- Needed: 40,000 a year, four for each kit robot.
- Two of them hold a pair of 3 mm plates 12 mm apart. An M3 screw passes through plate, block and plate.
- The other two stand on a plate and carry a corner bracket. A 3.5 mm snap rivet passes through bracket, block and plate.
- The hole lies in the middle of a 12 mm grid square, and neighbouring pieces may fill the squares beside it.
- Children also use the block in models of their own, so an M3 screw must pass through it in any of the three directions.
- Load: a hand-tightened M3 screw clamps it with up to about 500 N.
- Classroom use, with frequent rebuilding.

A 12 mm cube fills one grid square and sets the plates' distance by itself. Three 3.6 mm holes cross in its middle, so it can be bolted in any direction.

Solid ABS of that thickness would cool slowly and sink. Two opposite faces are therefore cored 3.2 mm deep. What stays at that depth is a 1.7 mm outer wall, a 6 mm ring round the hole and diagonal ribs 1.2 mm wide. About 1 mm of plastic remains between the pockets and the cross holes.

The middle, between the pockets, is still 5.6 mm thick. The holes break it up, but halfway along each edge between two plain sides a lump about 4.2 mm thick is left. It cools last and can still sink a little. Longer packing helps at most the lump at the gate, since the others are fed through walls 1.7 mm thick, which freeze first. The mould needs longer cooling than the thin walls ask for, and the first mouldings must be checked for sinks there.

The mould's two halves form the ribbed faces and four slides form the plain sides. That is a costly tool for a small piece, but 40,000 a year share it.

The weakest section lies in the middle, where the holes cross. For a screw through a plain side about 54 mm² is left there, so 500 N gives about 9 MPa.

The model, in build123d:

```python
"""Cube."""

from build123d import *

PITCH = 12
HOLE = 3.6  # passes an M3 screw or the 3.5 mm rivet
RIB_DRAFT = 0.6
POST_WALL = 1.7
POST_RIB = 1.2
POST_RING = 6
SIDES = (1, -1)


def lattice(start, end, rings, z):
    """The cells that rings and their diagonal ribs leave between the block's walls."""
    with BuildSketch(Plane.XY.offset(z)) as cells:
        with Locations(((start + end) / 2, 0)):
            Rectangle(end - start, PITCH - 2 * POST_WALL)
        with Locations(*[(x, 0) for x in rings]):
            Circle(POST_RING / 2, mode=Mode.SUBTRACT)
            for angle in (-45, 45):
                Rectangle(1.2 * PITCH, POST_RIB, rotation=angle, mode=Mode.SUBTRACT)
    return [cell for cell in cells.sketch.faces() if cell.area > 3]


half = PITCH / 2
with BuildPart() as cube:
    Box(PITCH, PITCH, PITCH)
    for side in SIDES:
        for cell in lattice(POST_WALL - half, half - POST_WALL, [0], side * half):
            extrude(cell, half - HOLE / 2 - 1, dir=(0, 0, -side), taper=RIB_DRAFT, mode=Mode.SUBTRACT)
    for turn in ((0, 0, 0), (90, 0, 0), (0, 90, 0)):
        Cylinder(HOLE / 2, PITCH, rotation=turn, mode=Mode.SUBTRACT)

result = cube.part
```
